Three rows of ICs slide out of plastic tubes along this shaken plate to a pickup point at its front. Sizes are in mm, rearward from the front edge and sideways from the centre line.
- Four guide fingers shift sideways on M3 screws at 51 and 66, out to ±43.5.
- An end stop is held by M3 screws at (10, ±44).
- The drive carries the plate on a pad from 107 to 150, with M4 countersunk screws at (115.5, 0) and (141.75, ±15.2). Tubes pass over their heads.
- Links lie on the side edges, 100 apart. M4 studs enter 10 deep at 170 and 378, 3.2 below the top.
- The operator must reach two dials below, at 319 and 350. A 12 mm spacer passes at 255.5.
- Mass: 0.5 kg at most. Length: 420 at most.
- A 150 N hand on either end leaves nothing bent.
- Static must drain to the drive. Isopropanol is wiped on.
- 1,000 a year.

The mass limit rules out steel, so I mill the deck from 6061 plate, 390 × 100 × 6.35 mm. With its openings it weighs 282 cm² × 0.635 × 2.7 = 0.48 kg. The seat on the drive stays bare, so that static drains.

The thickness leaves 1.2 mm above and below each M4 thread in the edges. Countersinks drop the screw heads 0.2 mm under the tubes.

A window from 248 to 355 opens the way to the dials and the spacer. Its rails are 11 wide. If one took the whole hand, it would see 150 × 124/(11 × 6.35²/6) = 250 MPa, against a yield of about 275. The rear notch leaves two ears for the studs and takes 32 g off the overhang's end.

Two cross slots, 3.4 wide, let the fingers shift. They leave 4.8 mm at each edge, where a hand on the middle of the front gives 150 × 66/(9.6 × 6.35²/6) = 153 MPa. At a corner it may double, so the clamped fingers must share the load. That is to be tested.

CAD program (FreeCAD, mm):

```python
"""Deck."""

import FreeCAD as App
import Part
from FreeCAD import Vector

M3_CLEAR = 3.4
M4_CLEAR = 4.5
SUNK_HEAD, SUNK_BELOW = {2.2: (4.3, 1.3), 4: (7.5, 2.2), 5: (9.2, 2.5)}, 0.2  # across and high, DIN 7982 and DIN 965
SINK = {d: round(d + 2 * (high + SUNK_BELOW), 1) for d, (_, high) in SUNK_HEAD.items()}
DECK_L = 390
DECK_W = 100
DECK_T = 6.35
RAIL, WINDOW_FRONT, WINDOW_REAR, NOTCH_X, WINDOW_R = 11, -248, -355, -366, 7
DECK_SCREWS = [Vector(-133, 0, 0) + App.Rotation(Vector(0, 0, 1), a).multVec(Vector(17.5, 0, 0)) for a in (0, 120, 240)]
CROSS_SLOTS = (-66, -51)
STUD_DEPTH = 12.5
LANE_PITCH = 29
FINGER_Y = [(i - 1.5) * LANE_PITCH for i in range(4)]
STOP_W = 20
STOP_Y = 44
REAR_X = -378
HOLD_X = -170


def edges_at(x, z):
    """A place on each side of the deck, with the direction outward."""
    return [(Vector(x, s * DECK_W / 2, z), Vector(0, s, 0)) for s in (-1, 1)]


def window(front):
    """A window with round corners, its front side at x = front."""
    length, width = WINDOW_FRONT - WINDOW_REAR, DECK_W - 2 * RAIL
    box = Part.makeBox(length, width, DECK_T, Vector(front - length, -width / 2, 0))
    upright = [e for e in box.Edges if abs(e.CenterOfMass.z - DECK_T / 2) < 0.01]
    return box.makeFillet(WINDOW_R, upright)


def cross_slot(x):
    """A slot across the deck."""
    r, y = M3_CLEAR / 2, FINGER_Y[-1]
    outline = Part.Wire([
        Part.LineSegment(Vector(x + r, -y, 0), Vector(x + r, y, 0)).toShape(),
        Part.Arc(Vector(x + r, y, 0), Vector(x, y + r, 0), Vector(x - r, y, 0)).toShape(),
        Part.LineSegment(Vector(x - r, y, 0), Vector(x - r, -y, 0)).toShape(),
        Part.Arc(Vector(x - r, -y, 0), Vector(x, -y - r, 0), Vector(x + r, -y, 0)).toShape(),
    ])
    return Part.Face(outline).extrude(Vector(0, 0, DECK_T))


deck = Part.makeBox(DECK_L, DECK_W, DECK_T, Vector(-DECK_L, -DECK_W / 2, 0))
deck = deck.cut([window(WINDOW_FRONT), window(NOTCH_X)])
corners = [
    e for e in deck.Edges
    if abs(e.CenterOfMass.z - DECK_T / 2) < 0.01
    and min(abs(e.CenterOfMass.x), abs(e.CenterOfMass.x + DECK_L)) < 0.01
]
deck = deck.makeFillet(0.8, corners)

holes = [cross_slot(x) for x in CROSS_SLOTS]
for y in (-STOP_Y, STOP_Y):
    holes.append(Part.makeCylinder(3 / 2, DECK_T, Vector(-STOP_W / 2, y, 0)))
for p in DECK_SCREWS:
    sink_r = SINK[4] / 2
    holes.append(Part.makeCylinder(M4_CLEAR / 2, DECK_T, p))
    holes.append(Part.makeCone(0, sink_r, sink_r, p + Vector(0, 0, DECK_T - sink_r)))
for p, outward in edges_at(REAR_X, DECK_T / 2) + edges_at(HOLD_X, DECK_T / 2):
    holes.append(Part.makeCylinder(4 / 2, STUD_DEPTH, p, outward * -1))

result = deck.cut(holes).removeSplitter()
Part.show(result)
```
